Four spacers hold the lift's drive bridge above the mast's sole, with the belt running between. That makes 1,200 a year.

Heights are from the sole's top. The screw pulley's upper face is at 29. The hub of the screw's brake turns with that pulley, sits on it, and reaches 3.5 below the bridge's underside. Each spacer stands over an M8 thread in a strip 30 wide, ground 0.5 below the sole's top; a 0.5 shim on the strip brings the spacer's foot level with that top. The bridge has a 9 mm hole above it. The drive can push or pull with 4 kN. The bridge has to lie true, since the ball screw's bearing is mounted on it; shims in 0.05 steps are there for the last correction.

The height follows from the stack: 29 to the pulley's face plus 3.5 of hub makes 32.5. A plain sleeve does the job, with one M8 screw passing down through bridge and sleeve into the sole.

I turn it from free-cutting bar, 24 in diameter with a 9 mm bore, and zinc-plate it. Twenty-four stays inside the 30 mm strip with 3 to spare on each side. The ring has 389 mm² of section, so even the whole 4 kN on one post is only 10 MPa. The diameter is there for a broad, square foot.

Both ends are faced on the lathe, which keeps them parallel and the four lengths close enough for the shims to finish. Chamfers of 0.5 keep burrs off the seats' outer edges. The bore's edges get the same 0.5 at both ends: left sharp, they could carry a burr that tilts the bridge, and one of only 0.05 is as much as a whole step of the shims.

The model, in CadQuery:

```python
"""Bridge post."""

import cadquery as cq

POST_D = 24
POST_H = 32.5
CLEAR = {3: 3.4, 4: 4.5, 5: 5.5, 6: 6.6, 8: 9, 10: 11, 12: 13.5}

result = (
    cq.Workplane("XY")
    .circle(POST_D / 2)
    .circle(CLEAR[8] / 2)
    .extrude(POST_H)
    .faces("<Z or >Z")
    .edges()
    .chamfer(0.5)
)
```
